This housing encloses the air side of a pump diaphragm. Take x outward from its face on the centre block; y and z start at the rod's axis. At x = 0 it meets a gasket 142 mm across. The block has 3/8-16 threads at y ±28, z ±33.5 and an air port at y −43.3 to −29, z −15.8 to −6. A 4 mm plunger passes at y 40, and the 25 mm rod through the middle. At x = 53.15 the 233 mm diaphragm is clamped by the liquid chamber's eight 3/8 inch bolts, on a 212 mm circle at 22.5° and 60° either side of the y axis. Its bead, 3.4 mm wide and 2.4 mm high, has 94 mm radius; it flexes inside 88 mm. A 56 mm rubber stop on the rod lands at x = 19.15 with 10.5 kN, and the 100 mm plate behind it reaches x = 23.15. Air: 7 bar. Moulding limit: about 6 mm. Yearly: 8,000.

The 10.5 kN on the hub shapes this piece more than the air does. I mould it in polypropylene with 30 % glass, because a plain polypropylene wall of 6 mm would bear 0.7 x 88/6 = 10 MPa from the air alone, about all it can take for long. The hub is 56 mm across, so the whole rubber stop lands on it. It is cored from behind to leave 4 mm under its face. Thirteen ribs run from the hub over a 5 mm floor to the wall, at angles that miss the screws, plunger and air port. They stay about 2 mm below the plate at the end of the stroke.

The wall is a cone with outside ribs, and webs tie the bolt bosses to it. The rim is flat, with a groove 3 mm wide and 3.4 mm deep that squeezes the 3.4 mm bead sideways. Four countersunk holes take the screws. The mould fills through the middle, and the rod's hole is then drilled to 30 mm, clear of the rod.

The model, in FreeCAD:

```python
"""Air chamber, as it sits on the pump's +x side. Here x starts at the middle of the pump, so the face on the centre block lies at x = 43.25."""

import math
import FreeCAD as App
import Part
from FreeCAD import Vector

DRAFT = 0.6
SLOPE = math.tan(math.radians(DRAFT))
BOLT_HOLE = 10.3
BOSS_D = 20.6
RIM_D, RIM_PCD, RIM_ANGLES = 233, 212, (22.5, 60)
RIB_ANGLE = 41
AIR_FACE = 96.4
NUT_SEAT = 80
RIM_T = 11.5
WORK_R = 88  # the diaphragm flexes inside this radius
SHELL_T = 4.4
FLOOR_T, FLOOR_RIBS, SCREW_TOP = 5, (12, 33, 67, 90, 113, 147, 180), 7  # the air chamber's ribs pass between its screws, plunger and port
STROKE = 46
ROD_D = 25
PLATE_T = 7
BUMPER_D = 56
BUMPER_T = 4
BEAD_R = 94
GROOVE_W = 3
GROOVE_DEPTH = 3.4
ROD_END = AIR_FACE - PLATE_T
HUB_FACE = ROD_END - STROKE / 2 - BUMPER_T
BLOCK_X = 42
GAP = 1.25
SIDE_BOLT = (28, 33.5)
CHAMBER_PORT = (-43.3, -29, -15.8, -6)  # y0, y1, z0, z1 on the +x side, between the screws, where the gasket stays squeezed
PILOT_Y = 40


def at(points, tool):
    """Copies of a tool at (y, z) places."""
    return [tool.translated(Vector(0, y, z)) for y, z in points]


def turned(angles, tool):
    """Copies of a tool turned about the chamber's axis."""
    return [tool.rotated(Vector(0, 0, 0), Vector(1, 0, 0), angle) for angle in angles]


def corners(a, b):
    return [(a, b), (-a, b), (-a, -b), (a, -b)]


def polar(r, angle):
    return r * math.cos(math.radians(angle)), r * math.sin(math.radians(angle))


def outline(*points, z=0):
    """A flat shape through (u, v) points; a third number rounds that corner."""
    places = [Vector(p[0], p[1], z) for p in points]
    bends = []
    for i, p in enumerate(points):
        corner = places[i]
        if len(p) < 3 or not p[2]:
            bends.append([corner])
            continue
        radius = p[2]
        back = (places[i - 1] - corner).normalize()
        ahead = (places[(i + 1) % len(places)] - corner).normalize()
        half = back.getAngle(ahead) / 2
        reach = radius / math.tan(half)
        middle = (back + ahead).normalize() * (radius / math.sin(half) - radius)
        bends.append([corner + back * reach, corner + middle, corner + ahead * reach])
    edges = []
    for i, bend in enumerate(bends):
        edges.append(Part.LineSegment(bends[i - 1][-1], bend[0]).toShape())
        if len(bend) == 3:
            edges.append(Part.Arc(*bend).toShape())
    return Part.Wire(edges)


def spin(x, *points):
    """Revolves a profile of (radius, height) points about the x axis, with heights from x."""
    # drawn on the -y side, so that the seams end up under the ribs at 180 degrees
    profile = outline(*[(x + p[1], -p[0], *p[2:]) for p in points])
    return Part.Face(profile).revolve(Vector(0, 0, 0), Vector(1, 0, 0), 360)


def peg(x, d, depth, angle=DRAFT):
    """A round boss or hole that narrows away from the plane."""
    return spin(x, (0, 0), (d / 2, 0), (d / 2 - abs(depth) * math.tan(math.radians(angle)), depth), (0, depth))


def plate(x, y0, y1, width, depth, angle=DRAFT):
    """A straight web from y0 to y1 that narrows away from the plane at x."""
    half = width / 2
    ends = sorted([(x, 0), (x + depth, abs(depth) * math.tan(math.radians(angle)))])
    (xa, a), (xb, b) = ends
    wedge = Part.makeWedge(a - half, xa, y0 + a, y0 + b, b - half, half - a, xb, y1 - a, y1 - b, half - b)
    return wedge.rotated(Vector(0, 0, 0), Vector(1, 1, 1), -120)  # its y, z, x become x, y, z


def drafted(start, end):
    """A solid between two outlines drawn in (y, z), each at its own x."""
    return Part.makeLoft([start, end], True, True).rotated(Vector(0, 0, 0), Vector(1, 1, 1), 120)


RIM_BOLTS = [p for angle in RIM_ANGLES for p in corners(*polar(RIM_PCD / 2, angle))]
RIBS = (0, RIB_ANGLE, 180 - RIB_ANGLE, 180, 180 + RIB_ANGLE, -RIB_ANGLE)


def bead_groove(face, way):
    a, b, taper = BEAD_R - GROOVE_W / 2, BEAD_R + GROOVE_W / 2, GROOVE_DEPTH * SLOPE
    return spin(face, (a, 0), (b, 0), (b - taper, way * GROOVE_DEPTH), (a + taper, way * GROOVE_DEPTH))


def bolt_hole(face, depth, recess, wall, d=BOLT_HOLE):
    """A clearance hole, widened from the joint face to leave one wall under the nut."""
    floor = depth - math.copysign(wall, depth)
    return spin(face, (0, 0), (recess / 2, 0), (recess / 2 - abs(floor) * SLOPE, floor), (d / 2, floor), (d / 2, depth), (0, depth))


def rim_section(face, way, blend):
    """A chamber's rim from the outside of its wall round to its bore: a flat face, backed by a step over the bead's groove and an outer ring."""
    r, groove = RIM_D / 2, BEAD_R + GROOVE_W / 2
    points = [(WORK_R + SHELL_T, GROOVE_DEPTH + 3.6, blend), (groove + 3.8, GROOVE_DEPTH + 3.6, 1.5), (groove + 4.4, SHELL_T, 1), (r - 4, SHELL_T, 1.5), (r - 3.6, RIM_T), (r - 1, RIM_T), (r, RIM_T - 1), (r - 0.13, 0), (0, 0)]
    return [(p[0], face + way * p[1], *p[2:]) for p in points]


def bolt_webs():
    """Two webs tie each rim bolt's boss to the chamber's wall."""
    webs = []
    for y, z in RIM_BOLTS:
        angle = math.degrees(math.atan2(z, y))
        for lean in (-9, 9):
            end_y, end_z = polar(WORK_R + 1, angle + lean)
            length = math.hypot(end_y - y, end_z - z)
            heading = math.degrees(math.atan2(end_z - z, end_y - y))
            web = plate(AIR_FACE - 1, 0, length, 3, NUT_SEAT - AIR_FACE + 2)
            webs.append(web.rotated(Vector(0, 0, 0), Vector(1, 0, 0), heading).translated(Vector(0, y, z)))
    return webs


r, base = RIM_D / 2, BLOCK_X + GAP
floor, hub = base + FLOOR_T, BUMPER_D / 2

rib_side = outline((base + 1.5, 73), (AIR_FACE - RIM_T + 0.5, r - 1.5), (AIR_FACE, r - 1.5), (AIR_FACE, 73), z=-5)
rib = plate(AIR_FACE - 1, 60, r, 3.4, base - AIR_FACE, angle=0.5)
rib = rib.common(Part.Face(rib_side).extrude(Vector(0, 0, 10)))
rib = rib.makeFillet(1, [e for e in rib.Edges if e.Length > 55])  # the two long sloping edges

gusset_side = outline((floor - 1, 0), (HUB_FACE, 0), (HUB_FACE, hub + 1), (HUB_FACE + 2, hub + 5), (HUB_FACE + 2, 53, 30), (80, 89), (floor - 1, 72), z=-5)
gusset = plate(floor - 1, hub - 2, r, 3.6, 45, angle=0.5)
gusset = gusset.common(Part.Face(gusset_side).extrude(Vector(0, 0, 10)))


def cell(a, b, x, inset):
    """The outline of one hollow in the hub, between the walls at angles a and b."""
    corner = 0.7
    inner, outer, half = 19.2 + corner, hub - 3.4 - corner, 2.8 / 2 + corner  # where the corners have their centres
    radius = corner - inset
    lean_in, lean_out = math.degrees(math.asin(half / inner)), math.degrees(math.asin(half / outer))
    bends = []
    for reach, angle, start, end in (
        (outer, a + lean_out, a - 90, a + lean_out),
        (outer, b - lean_out, b - lean_out, b + 90),
        (inner, b - lean_in, b + 90, b - lean_in + 180),
        (inner, a + lean_in, a + lean_in + 180, a + 270),
    ):
        centre = Vector(*polar(reach, angle), x)
        bends.append([centre + Vector(*polar(radius, way), 0) for way in (start, (start + end) / 2, end)])
    middle = (a + b) / 2
    edges = [
        Part.Arc(*bends[0]),
        Part.Arc(bends[0][2], Vector(*polar(outer + radius, middle), x), bends[1][0]),
        Part.Arc(*bends[1]),
        Part.LineSegment(bends[1][2], bends[2][0]),
        Part.Arc(*bends[2]),
        Part.Arc(bends[2][2], Vector(*polar(inner - radius, middle), x), bends[3][0]),
        Part.Arc(*bends[3]),
        Part.LineSegment(bends[3][2], bends[0][0]),
    ]
    return Part.Wire([e.toShape() for e in edges])


cells = []  # in the hub
cell_top = HUB_FACE - 4
for a, b in ((0, 50), (50, 130), (130, 180), (180, 230), (230, 310), (310, 360)):
    cells.append(drafted(cell(a, b, base, 0), cell(a, b, cell_top, (cell_top - base) * SLOPE)))

chamber = spin(0, (0, base), (73.6, base, 4.5), (WORK_R + SHELL_T - 0.2, 77.5, 6), *rim_section(AIR_FACE, -1, 2))
chamber = chamber.fuse(turned((*RIBS, 90, 270), rib)).fuse(bolt_webs())
boss = spin(0, (0, AIR_FACE - 1), (BOSS_D / 2, AIR_FACE - 1), (BOSS_D / 2 - 0.2, NUT_SEAT, 0.5), (0, NUT_SEAT))
chamber = chamber.fuse(at(RIM_BOLTS, boss))
chamber = chamber.cut(
    spin(0, (0, floor), (71.6, floor, 1.5), (WORK_R - 0.2, 78.4, 4), (WORK_R, AIR_FACE - 1.5, 2), (WORK_R + 2, AIR_FACE), (0, AIR_FACE))
)
chamber = chamber.cut(at(RIM_BOLTS, bolt_hole(AIR_FACE, NUT_SEAT - AIR_FACE, 13.4, 5)))
chamber = chamber.cut(bead_groove(AIR_FACE, -1))

chamber = chamber.fuse(peg(floor, BUMPER_D + 0.4, HUB_FACE - floor))  # the whole rod bumper lands on this hub
chamber = chamber.fuse(turned(sorted({way * a % 360 for way in (1, -1) for a in FLOOR_RIBS}), gusset))
chamber = chamber.cut(cells)

chamber = chamber.fuse(at(corners(*SIDE_BOLT), peg(floor, 20, 1, angle=20)))
screw = spin(base, (0, 0), (BOLT_HOLE / 2, 0), (BOLT_HOLE / 2, SCREW_TOP - 5.4), (9.85, SCREW_TOP), (0, SCREW_TOP))  # 82 degree countersink
chamber = chamber.cut(at(corners(*SIDE_BOLT), screw))

chamber = chamber.cut(peg(HUB_FACE, ROD_D + 5.4, base - HUB_FACE))
chamber = chamber.cut(at([(PILOT_Y, 0)], peg(floor, 7, -FLOOR_T)))
y0, y1, z0, z1 = CHAMBER_PORT
port = []
for x, inset in ((floor, 0), (base, FLOOR_T * SLOPE)):
    radius = 2 - inset
    port.append(
        outline(
            (y0 + inset, z0 + inset, radius),
            (y1 - inset, z0 + inset, radius),
            (y1 - inset, z1 - inset, radius),
            (y0 + inset, z1 - inset, radius),
            z=x,
        )
    )
chamber = chamber.cut(drafted(*port))

result = chamber.removeSplitter()
Part.show(result)
```
